Four removable uprights keep crates on a carrier's platform, and ropes are tied to them. This note covers the upright.

It drops into a square socket, 36 mm inside and 60 mm deep, with a drained floor. The socket's mouth is 12 mm above the platform. A 10 mm clevis pin passes through socket and upright, its axis 30 mm above the socket floor, and must go in by hand after everything is painted. With its 3 mm end cap, the upright should stand 570 mm above the platform.

Load: on a 20 degree side slope, 300 kg leans on two uprights. Ignoring friction, that is 500 N on each, 285 mm above the platform. One person lifts them in and out by hand. 800 a year, kept outdoors.

It has to be light to handle but stiff in two directions, which points to square tube. I take 35 × 35 × 2 mm in S235: it leaves 0.5 mm a side in the socket, enough to drop in when painted.

The highest bending is at the socket's mouth, 273 mm below the load: 500 N × 0.273 m = 137 N m. With a section modulus of about 2,640 mm³ that gives 52 MPa, so mild steel is enough.

The length is 615 mm: 48 mm from the socket floor up to the platform and 567 mm above it, with the cap making up the rest.

One hole goes through both walls, 30 mm from the foot, drilled in a jig so that it lines up as soon as the stake stands on the floor. It is 10.5 mm, to take up paint and drilling errors.

The part in FreeCAD (millimetres):

```python
"""Stake. It lies along x with the origin at the middle of its length; its foot is the -x end."""

import FreeCAD as App
import Part
from FreeCAD import Vector

STAKE = (35, 35, 2)
CORNER = 1.5  # a tube's outside corner radius, in walls
STAKE_H = 570
STAKE_CAP_T = 3
SOCKET_L = 60
SOCKET_UP = 12
STAKE_PIN_Z = 30
STAKE_PIN_D = 10
STAKE_HOLE = STAKE_PIN_D + 0.5
STAKE_L = STAKE_H - STAKE_CAP_T + SOCKET_L - SOCKET_UP


def rounded_bar(length, w, h, radius):
    """A solid bar along x, centred on the origin, with its long edges rounded."""
    bar = Part.makeBox(length, w, h, Vector(-length / 2, -w / 2, -h / 2))
    long_edges = [e for e in bar.Edges if e.BoundBox.XLength > length / 2]
    return bar.makeFillet(radius, long_edges)


def sawn_tube(section, length):
    """A length of tube along x."""
    w, h, wall = section
    outside = rounded_bar(length, w, h, CORNER * wall)
    inside = rounded_bar(length + 2 * wall, w - 2 * wall, h - 2 * wall, (CORNER - 1) * wall)
    return outside.cut(inside)


stake = sawn_tube(STAKE, STAKE_L)
hole = Part.makeCylinder(STAKE_HOLE / 2, 2 * STAKE[1], Vector(STAKE_PIN_Z - STAKE_L / 2, 0, -STAKE[1]))
stake = stake.cut(hole)

result = stake
Part.show(result)
```
